- Carries a stepper motor of 1.05 kg behind a belt reducer, and lets the fitter tension the belt.
- Datum: the motor's axis, horizontal. The driven shaft lies 120.8 mm below it; the motor must shift 2 mm either way along that line.
- Motor: case 56.4 mm square, centring spigot 38.1 x 1.6 mm, flange 5 mm thick with four 5.1 mm holes on a 47.14 mm square. Its screws are M5 x 10, put in from the motor's side.
- The motor arrives with its pulley fitted. The pulley's flanges are 36 mm across, and its hub ends 0.4 mm from the spigot.
- Support: four sleeves, 12 mm across, on a 72 mm square, each with an M6 screw and a 12 mm washer.
- Load: the reducer belt's peak force is 53 N; its two strands pull with about 107 N.
- It rides on a moving gantry in a dusty shop. Annual need: 200.

The plate has to centre the motor, let it slide and stay flat under about 107 N. I mill it from 6 mm aluminium plate, 90 mm square, and anodise it. Milling gives the accurate bore that centring needs.

That bore is 38.2 mm, 0.1 mm over the spigot. It is also wider than the pulley's 36 mm flanges, so the plate goes on over the fitted pulley, and the hub can reach into it.

Four M5 threads on the 47.14 mm square take the motor's screws. After the 5 mm flange, an M5 x 10 reaches 5 mm into the 6 mm plate without coming through.

The support holes are slots, 6.6 mm wide and 10.6 mm long, in line with the driven shaft. They give the 2 mm of shift each way. The washers on the 72 mm square stay 1.8 mm clear of the motor's sides however far it slides. The 90 mm outline leaves 3.7 mm beyond the slots' ends.

The part in FreeCAD (millimetres):

```python
"""X motor plate. The motor's axis is z here; x points up, away from the driven shaft, and the motor's flange sits on z = 6."""

import FreeCAD as App
import Part
from FreeCAD import Vector

CLEAR = {3: 3.4, 4: 4.5, 5: 5.5, 6: 6.6, 8: 9}
NEMA_23 = (56.4, 76, 47.14, 5.1, 5, 38.1, 1.6, 8, 21)
X_MOUNT = (90, 6, 72, 59)
TAKE_UP = 4
mount = X_MOUNT
motor = NEMA_23


def slot(x, y, length, width, height):
    """Slot along x, centred on (x, y); length is between the arc centres."""
    a, r = length / 2, width / 2
    wire = Part.Wire([
        Part.LineSegment(Vector(-a, -r, 0), Vector(a, -r, 0)).toShape(),
        Part.Arc(Vector(a, -r, 0), Vector(a + r, 0, 0), Vector(a, r, 0)).toShape(),
        Part.LineSegment(Vector(a, r, 0), Vector(-a, r, 0)).toShape(),
        Part.Arc(Vector(-a, r, 0), Vector(-a - r, 0, 0), Vector(-a, -r, 0)).toShape(),
    ])
    return Part.Face(wire).extrude(Vector(0, 0, height)).translated(Vector(x, y, 0))


side, thick, square, _ = mount
plate = Part.makeBox(side, side, thick, Vector(-side / 2, -side / 2, 0))
plate = plate.makeFillet(6, [e for e in plate.Edges if e.BoundBox.ZLength > thick / 2])

cuts = [Part.makeCylinder(motor[5] / 2 + 0.05, thick)]  # NEMA mount
for i in (-1, 1):
    for j in (-1, 1):
        cuts.append(Part.makeCylinder(int(motor[3]) / 2, thick,
                                      Vector(i * motor[2] / 2, j * motor[2] / 2, 0)))
for i in (-1, 1):
    for j in (-1, 1):  # slots to tension the belt
        cuts.append(slot(i * square / 2, j * square / 2, TAKE_UP, CLEAR[6], thick))
plate = plate.cut(cuts)

result = plate
Part.show(result)
```
